Bearing for a refrigerator fan motor, one at each end of the shaft: 1 million a year.

The shaft is 3.17 mm h5, hardened and ground, and turns at about 2,700 rpm. The two housings can be 0.2 mm out of line over the 28 mm between bearing centres, and the bearing has to cope without binding. Each housing offers a spherical seat of 4.5 mm radius, from 2 mm outward of the bearing's centre, and a light spring presses from the other side on the same ball, at 3.9 mm radius from the axis. A felt ring with an 8.4 mm bore, 4 mm long and centred on the bearing, should touch it and feed it oil. A nylon washer runs against the inner end, which must lie 3.2 mm from the centre and takes 40 N once, when the blade is fitted. Running clearance wanted: 0.008 to 0.03 mm. Ten years without service, down to -30 °C.

Ten years without service, beside a felt full of oil, suits sintered bronze: its pores hold oil and draw more from the ring. Pressing also gives the ball shape without machining, which matters at a million a year.

Housings 0.2 mm out over 28 mm tilt the shaft by 7 mrad. A fixed bush 6.4 mm long with 0.010 mm clearance allows only 1.6 mrad, so the outside is a ball of 4.5 mm radius that swivels in the seat.

Its ends are flat, 6.4 mm apart. The washer bears on a ring from 1.6 to 3.2 mm radius, about 23 mm², so 40 N gives 1.7 MPa. Round the middle runs a cylindrical band, 8.8 mm across and 3.2 long: the two punches need a land there, and it squeezes the felt by 0.2 mm all round.

The bore is sized after sintering to 3.18 H5, which gives 0.010 to 0.020 mm clearance on the shaft.

The part in CadQuery (millimetres):

```python
"""Bush."""

import cadquery as cq

BALL_R = 4.5
BUSH_L = 6.4
BUSH_BORE = 3.18
BAND_D = 8.8
BAND_L = 3.2

bush = (
    cq.Workplane("XY")
    .sphere(BALL_R)
    .intersect(cq.Workplane("XY").cylinder(BUSH_L, BAND_D / 2))
    .union(cq.Workplane("XY").cylinder(BAND_L, BAND_D / 2))
    .cut(cq.Workplane("XY").cylinder(2 * BUSH_L, BUSH_BORE / 2))
)

result = bush
```
